We need a seal between the drone's body and its removable canopy, to keep rain, spray and wash water off the avionics. With the body's centre as datum, one quarter of the rim has corners at (167, 38), (133.4, 77), (126.4, 134.9) and (53.6, 176.9) mm, and the other three quarters mirror it. The body's flat upper land runs from 0.5 to 3 mm inside this outline. The canopy's flat rim runs from 1 mm outside it to 2.8 mm inside. Six canopy screws, 146 mm from the centre, pull down to hard stops that leave 1.3 mm between the two faces. The canopy comes off for service, and the seal must stay on the body. Expect -20 to 50 °C and crop chemicals. Quantity: 3,000 a year.

The screws stop at a fixed gap, so the seal has to be soft enough to fill 1.3 mm without bowing the canopy between six screws. Closed-cell EPDM foam does that and takes up no water. At 2 mm free thickness it is squeezed by 0.7 mm, or 35%.

The ring follows the body's outline and is 4.5 mm wide. The two rims face each other over only about 2.3 mm, so the extra width allows for hand placing. Its inner edge stays well clear of the canopy screws.

It is a flat shape of one thickness, so it is die cut in one piece from self-adhesive sheet. A ring without joints has no butt ends to leak at the notched corners.

The model, in build123d:

```python
"""Canopy gasket. Stuck on the body's rim"""

import math
from build123d import *

SEAL_FOAM = 2
ARM_STEP = 60
SIDE_FACE, SIDE_HALF, CORNER_FACE, CORNER_HALF, NOTCH_R = 167, 38, 180, 42, 154
CANOPY_GASKET_W = 4.5


def polar(r, angle):
    return r * math.cos(math.radians(angle)), r * math.sin(math.radians(angle))


def body_plan():
    """Corners of the body: a face for each arm, flat at nose and tail, notched beside the side arms."""
    mid, half = Vector(polar(CORNER_FACE, ARM_STEP)), Vector(polar(CORNER_HALF, ARM_STEP + 90))
    quarter = [(SIDE_FACE, SIDE_HALF), polar(NOTCH_R, ARM_STEP / 2), tuple(mid - half)[:2], tuple(mid + half)[:2]]
    front = quarter + [(-x, y) for x, y in reversed(quarter)]
    return front + [(-x, -y) for x, y in front]


def inset(corners, by):
    """A counter-clockwise polygon with each side moved inward."""
    points, out = [Vector(c) for c in corners], []
    for a, b, c in zip(points[-1:] + points[:-1], points, points[1:] + points[:1]):
        n, m = (Vector(0, 0, 1).cross(side).normalized() for side in (b - a, c - b))
        out.append(b + (n + m) * (by / (1 + n.dot(m))))
    return out


with BuildPart() as gasket:
    with BuildSketch():
        Polygon(*body_plan(), align=None)
        Polygon(*inset(body_plan(), CANOPY_GASKET_W), align=None, mode=Mode.SUBTRACT)
    extrude(amount=SEAL_FOAM)

result = gasket.part
```
